Please lay out the panel that holds the electrical connections at the back of our laboratory sample changer. It goes on the outside of the rear wall, over a 122 × 76 mm window. With the window's centre as datum, the wall has M3 threads at x ±68, y ±43.

Four items go on it:
- a snap-in rocker switch, cutout 19.2 × 12.9 mm, bezel 21 × 15 mm;
- a supply socket with M8 thread and a 13 mm nut behind;
- a four-pole terminal header, cutout 13 × 23 mm, M3 screws 32 mm apart, flange 39 mm long;
- a nine-pole D-sub socket, shell 17 × 8 mm, screws 25 mm apart, flange 31 × 12.5 mm.

All bodies must pass through the window when the panel is taken off with its wiring. Users push and pull the plugs by hand. Indoor air, occasional splashes. Yearly need: 100.

Everything on this panel is a cutout, so it is a flat laser-cut sheet, powder coated. I choose 1.2 mm 5052 aluminium, which doesn't rust at the cut edges if the coating chips.

The outline is 150 × 100 mm. It overlaps the window by 14 mm at the sides and 12 mm above and below, and four 3.4 mm holes meet the wall's threads.

Supply items go together on one side: the switch at (−28, 20), with the socket's 8.2 mm hole at (−28, −20). The two tall connectors stand upright beside them, the terminal header at x 3 and the D-sub at x 30. Their flanges are 14 mm apart, which leaves room for the plugs.

The outermost body behind the panel ends 37.5 mm from the centre and the window reaches 61 mm, so the wired panel draws straight out. The D-sub's opening has 2 mm corners.

The part in CadQuery (millimetres):

```python
"""Connector panel."""

import cadquery as cq

SHEET = 1.2
PLUG_CUTOUT, PLUG_SCREWS = (13, 23), 32             # panel header, 4 poles at 5.08 mm
PANEL = (150, 100)
PANEL_SCREWS = (136, 86)
SWITCH_AT, JACK_AT, STOP_AT, SERIAL_AT = (-28, 20), (-28, -20), (3, 0), (30, 0)     # on the panel
SERIAL_SCREWS = 25                                  # D-sub shell size E
CLEAR = {3: 3.4, 4: 4.5, 5: 5.5}

serial_cutout = (
    cq.Workplane("XY", origin=(*SERIAL_AT, 0))
    .rect(10.5, 18.5).extrude(SHEET)
    .edges("|Z").fillet(2)
)

panel = (
    cq.Workplane("XY")
    .box(*PANEL, SHEET, centered=(True, True, False))
    .edges("|Z").fillet(4)
    .faces(">Z").workplane(origin=(0, 0, SHEET))
    .rarray(*PANEL_SCREWS, 2, 2).hole(CLEAR[3])
    .pushPoints([SWITCH_AT]).rect(19.2, 12.9).cutThruAll()      # snap-in rocker switch
    .pushPoints([JACK_AT]).hole(2 * 4.1)                        # M8 supply socket
    .pushPoints([STOP_AT]).rect(*PLUG_CUTOUT).cutThruAll()
    .pushPoints([(STOP_AT[0], STOP_AT[1] + s * PLUG_SCREWS / 2) for s in (-1, 1)])
    .hole(CLEAR[3])
    .cut(serial_cutout)
    .pushPoints([(SERIAL_AT[0], SERIAL_AT[1] + s * SERIAL_SCREWS / 2) for s in (-1, 1)])
    .hole(CLEAR[3])
)

result = panel
```
